Please design the closing piece for the back of a stepper motor; a 1.1 kg drive hangs on it. Datum: shaft axis and stator's rear face, seen from the rear, y up.

- Stator: 85.5 square with scooped corners, honed bore 52, to be centred within a 0.1 air gap. The winding, an octagon 77 across flats, reaches back to 12 and leaves a 54.8 bore free.
- Bearing: 35 × 11, from 1.5, sliding. An O-ring of 1.5 cord grips its middle; shims and a spring, 2.7 in all, push it with 100 N.
- Four M3 screws arrive from the front, 11 deep, at (−24.5, 38.3) and each quarter turn.
- A 9.4 square connector, turned 22.5°, passes at (12.4, −30.0).
- Drive: 3 mm floor at 18.8 with a 30 bore; four M4 × 10 on the diagonals at radius 23; 3 mm dowel at (0, −23). Foam fills 18 to 18.8 outside the seat and within 10 of the connector.

The bearing carries 96 N across. 6,000 a year.

One casting has to line up three things: stator bore, bearing and drive. A380 is die-cast and painted, then turned from both ends, drilled and tapped.

The pocket is 35 across and its floor lies at 15.2: 1.5 to the bearing, 11 for it and 2.7 for shims and spring. An O-ring groove 1.2 deep squeezes the 1.5 cord by a fifth, enough to stop the outer ring creeping while it still slides.

Ribs from the 42 mm hub enter the stator's bore by 1.5 with 0.03 of play. The four diagonal ribs are widened to 7.6, because the drive's M4 threads run down into them, 8.5 deep; the 3 mm end wall alone couldn't hold them.

A 55 mm pad stands 0.8 proud and sets the foam's gap. It is notched round the connector, which passes through a 14.6 hole: the square's diagonal is 13.3. A 29.96 spigot centres the drive.

The part in CadQuery (millimetres):

```python
"""Rear bell."""

import math
import cadquery as cq

STOCK = 0.5  # left on cast faces that are machined
DRAFT_OUT = 1.5  # outer faces of the bells
DRAFT_IN = 2  # faces that shrink onto the die
CAST_WALL = 3
CAST_FILLET, ROOT_FILLET, PAD_FILLET = 1, 0.8, 0.6
LEAD_IN = 0.4  # chamfer on seats and spigots
PITCH = {3: 0.5, 4: 0.7}
DOWEL_DEEP = 6
DOWEL_PRESS = 2.98
GASKET_GAP = 0.8
FLANGE_W = 86
MOUNT_SQUARE = 69.6
TIE_AT = (-24.5, 38.3)  # one of four tie screws, seen from the rear
SCOOP_R, SCOOP_EDGE_R = 6, 2.5  # room for the mounting bolts, about their holes
FRONT_BELL_L, REAR_BELL_L = 20, 18
BELL_WALL, TIE_BOSS_D = 3.2, 8
HUB_D, RIB_W = 42, 5  # one rib under each pole
REGISTER_H, REGISTER_PLAY = 1.5, 0.03  # the ribs' tips enter the stator's bore
REAR_HUB_TOP = -REGISTER_H
RELIEF_D = 28  # clears the bearings' inner rings
PAD_D, SPIGOT_D, SPIGOT_H, SPIGOT_PLAY = 55, 30, 2.5, 0.04  # seat and pilot for the drive frame
FRAME_SCREW_R, FRAME_BOSS_D = 23, 7.6
FRAME_DOWEL_AT = (0, -FRAME_SCREW_R)
TIE_THREAD, FRAME_THREAD = 13, 8.5
BEARING_D = 35
BEARING_W = 11
WAVE_H = 1.7
SHIM_T = 0.5
CORD_GROOVE_W = 2
CORD_GROOVE_DEEP = 1.2
SHEET_T, STATOR_SHEETS = 0.5, 84  # the die stacks by measured height, to half a sheet, so the count may differ
STACK_L = SHEET_T * STATOR_SHEETS
BORE_D = 52
LEAD_R, LEAD_ANGLE, LEAD_HOLE = 32.5, 292.5, 14.6  # where the winding's header passes the rear bell and the frame
LEAD_LIP_R = 10
STACK_Y = FRONT_BELL_L
REAR_BELL_Y = STACK_Y + STACK_L
REAR_BEARING_Y = REAR_BELL_Y + 1.5
REAR_POCKET = REAR_BEARING_Y - REAR_BELL_Y + BEARING_W + 2 * SHIM_T + WAVE_H
REAR_CORD = REAR_BEARING_Y - REAR_BELL_Y + BEARING_W / 2


def polar(radius, angle):
    return radius * math.cos(math.radians(angle)), radius * math.sin(math.radians(angle))


def both_sides(x, y):
    return [(-x, y), (x, y)]


def four_corners(x, y):
    return both_sides(x, -y) + both_sides(x, y)


def quarter_turns(x, y):
    return [(x, y), (-y, x), (-x, -y), (y, -x)]


TIE_HOLES = quarter_turns(*TIE_AT)
FRAME_SCREWS = [polar(FRAME_SCREW_R, 45 + 90 * k) for k in range(4)]
LEAD_AT = polar(LEAD_R, LEAD_ANGLE)


def disc(radius, at=(0, 0)):
    """A round face."""
    return cq.Sketch().circle(radius).reset().faces().val().moved(cq.Location((*at, 0)))


def rounded_rect(width, height, radius):
    """A rectangular face with round corners."""
    return cq.Sketch().rect(width, height).reset().vertices().fillet(radius).reset().faces().val()


def sharp_corners(face):
    """The vertices at which two edges of a face meet at an angle."""
    ends = [(e.positionAt(t), e.tangentAt(t)) for e in face.Edges() for t in (0, 1)]
    ways = lambda v: [way for at, way in ends if (at - v.Center()).Length < 1e-4]
    return [v for v in face.Vertices() if abs(ways(v)[0].dot(ways(v)[1])) < 0.99]


def drafted(outline, start, end, angle):
    """A prism from z = start to z = end whose sides lean in by the angle.

    outline(grow) gives the face at z = start, grown by that much all round.
    """
    lean = abs(end - start) * math.tan(math.radians(angle))
    sections = [
        outline(grow).outerWire().moved(cq.Location((0, 0, z)))
        for grow, z in ((0, start), (-lean, end))
    ]
    return cq.Workplane(obj=cq.Solid.makeLoft(sections, True))


def cored(room, radius=CAST_FILLET):
    """The room of a pocket, with a rounded floor."""
    return room.faces(">Z").edges().fillet(radius)


def boss(d, tip, foot, angle=DRAFT_IN):
    """A round boss or core pin, d across at its tip and wider toward its foot."""
    return turned([(0, tip), (d / 2, tip), (d / 2 + abs(foot - tip) * math.tan(math.radians(angle)), foot), (0, foot)])


def turned(profile):
    """A body of revolution about z, from points (radius, z)."""
    return cq.Workplane("XZ").polyline(profile).close().revolve(360, (0, 0, 0), (0, 1, 0))


def drill_depth(m, thread):
    return thread + 3 * PITCH[m]


def tapped(m, face, thread):
    """A blind tapped hole from z = face; the thread's sign gives its way."""
    way, core = math.copysign(1, thread), (m - PITCH[m]) / 2
    end = face + way * drill_depth(m, abs(thread))
    return turned([(0, face), (m / 2, face), (m / 2, face + thread), (core, face + thread), (core, end), (0, end)])


def motor_outline(width, inset=0):
    """The square of bells and stack, scooped at the corners for the mounting bolts."""
    half, scoop = width / 2 - inset, SCOOP_R + inset
    square = cq.Sketch().rect(2 * half, 2 * half).reset().faces().val()
    corner = rounded_rect(2 * (20 + scoop), 2 * (20 + scoop), scoop)
    scoops = [corner.moved(cq.Location((x, y, 0))) for x, y in four_corners(MOUNT_SQUARE / 2 + 20, MOUNT_SQUARE / 2 + 20)]
    return square.cut(*scoops).clean().Faces()[0]


def bell_outline(grow=0):
    """Outside of the bells."""
    bell = motor_outline(FLANGE_W, -grow)
    return bell.fillet2D(SCOOP_EDGE_R + grow, sharp_corners(bell))


def bell_room_outline(grow=0):
    """Inside of both bells, with a boss for each tie screw."""
    bosses = [disc(TIE_BOSS_D / 2 - grow, at) for at in TIE_HOLES]
    room = motor_outline(FLANGE_W, BELL_WALL - grow).cut(*bosses).clean().Faces()[0]
    return room.fillet2D(SCOOP_EDGE_R + grow, sharp_corners(room))


def ribbed_hub(tip, foot):
    """A bell's hub with eight ribs, whose tips are turned to centre the stator."""
    lean = abs(foot - tip) * math.tan(math.radians(DRAFT_IN))

    def outline(grow=0):
        out = lean + grow
        rib = rounded_rect(BORE_D + 2 * (STOCK + out), RIB_W + 2 * out, CAST_FILLET + out)
        # the diagonal ribs take the frame's screws
        screw_rib = rounded_rect(BORE_D + 2 * (STOCK + out) + 0.6, FRAME_BOSS_D + 2 * out, FRAME_BOSS_D / 3 + out)
        ribs = [
            face.moved(cq.Location((0, 0, 0), (0, 0, 1), angle))
            for face, angle in ((rib, 0), (screw_rib, 45), (rib, 90), (screw_rib, 135))
        ]
        root = disc(HUB_D / 2 + out).fuse(*ribs).clean().Faces()[0]
        return root.fillet2D(CAST_FILLET - grow, sharp_corners(root))

    return drafted(outline, foot, tip, DRAFT_IN)


def root_edges(casting, floor):
    """The edges in which hubs, pads and bosses stand on a casting's floor."""
    face = [f for f in casting.faces().vals() if abs(f.Center().z - floor) < 0.01 and f.innerWires()][0]
    return [edge for rim in face.innerWires() for edge in rim.Edges()]


def cored_round(d, mouth, floor, angle=DRAFT_IN):
    lean = abs(floor - mouth) * math.tan(math.radians(angle))
    return cored(turned([(0, mouth), (d / 2, mouth), (d / 2 - lean, floor), (0, floor)]))


def register_cut(face, way):
    """What is turned off a bell's open end: the joint face and the register."""
    r, tip = (BORE_D - REGISTER_PLAY) / 2, face + way * REGISTER_H
    return turned([(r, face), (FLANGE_W, face), (FLANGE_W, tip + way), (r - LEAD_IN, tip + way), (r - LEAD_IN, tip), (r, tip - way * LEAD_IN)])


def pad_outline(grow=0):
    """The rear bell's seat for the frame, notched for the gasket round the winding's header."""
    pad = disc(PAD_D / 2 + grow).cut(disc(LEAD_LIP_R + STOCK - grow, LEAD_AT)).clean().Faces()[0]
    return pad.fillet2D(2 * CAST_FILLET + grow, sharp_corners(pad))


def rear_bell_casting():
    floor, seat = REAR_BELL_L - CAST_WALL, REAR_BELL_L + GASKET_GAP
    bell = drafted(bell_outline, -STOCK, REAR_BELL_L, DRAFT_OUT)
    bell = bell.union(drafted(pad_outline, REAR_BELL_L, seat + STOCK, 5))
    bell = bell.newObject(root_edges(bell, REAR_BELL_L)).fillet(PAD_FILLET)
    bell = bell.union(boss(SPIGOT_D + 2 * STOCK, seat + SPIGOT_H, seat))
    bell = bell.cut(cored(drafted(bell_room_outline, -STOCK, floor, DRAFT_IN)))
    bell = bell.union(ribbed_hub(REAR_HUB_TOP, floor))
    bell = bell.newObject(root_edges(bell, floor)).fillet(ROOT_FILLET)
    bell = bell.cut(cored_round(BEARING_D - 2 * STOCK, REAR_HUB_TOP, REAR_POCKET - STOCK))
    return bell.cut(boss(RELIEF_D - 4, REAR_BELL_L, REAR_POCKET - STOCK, 10))


seat, spigot, pocket = REAR_BELL_L + GASKET_GAP, (SPIGOT_D - SPIGOT_PLAY) / 2, BEARING_D / 2
bell = (
    rear_bell_casting()
    .cut(register_cut(0, -1))
    .cut(turned([(spigot, seat), (PAD_D, seat), (PAD_D, seat + SPIGOT_H), (spigot - LEAD_IN, seat + SPIGOT_H), (spigot, seat + SPIGOT_H - LEAD_IN)]))  # seat and spigot
    .cut(turned([(0, REAR_POCKET), (pocket, REAR_POCKET), (pocket, REAR_HUB_TOP + LEAD_IN), (pocket + LEAD_IN, REAR_HUB_TOP), (0, REAR_HUB_TOP)]))  # bearing seat, H7
    .cut(cq.Workplane(origin=(0, 0, REAR_CORD)).circle(pocket + CORD_GROOVE_DEEP).extrude(CORD_GROOVE_W / 2, both=True))
)
for x, y in TIE_HOLES:
    bell = bell.cut(tapped(3, 0, TIE_THREAD).translate((x, y, 0)))
for x, y in FRAME_SCREWS:
    bell = bell.cut(tapped(4, seat, -FRAME_THREAD).translate((x, y, 0)))
bell = (
    bell.copyWorkplane(cq.Workplane("XY", origin=(0, 0, seat)))
    .pushPoints([FRAME_DOWEL_AT])
    .hole(DOWEL_PRESS, DOWEL_DEEP + 1)
    .copyWorkplane(cq.Workplane("XY", origin=(0, 0, seat)))
    .pushPoints([LEAD_AT])
    .hole(LEAD_HOLE)
)

result = bell
```
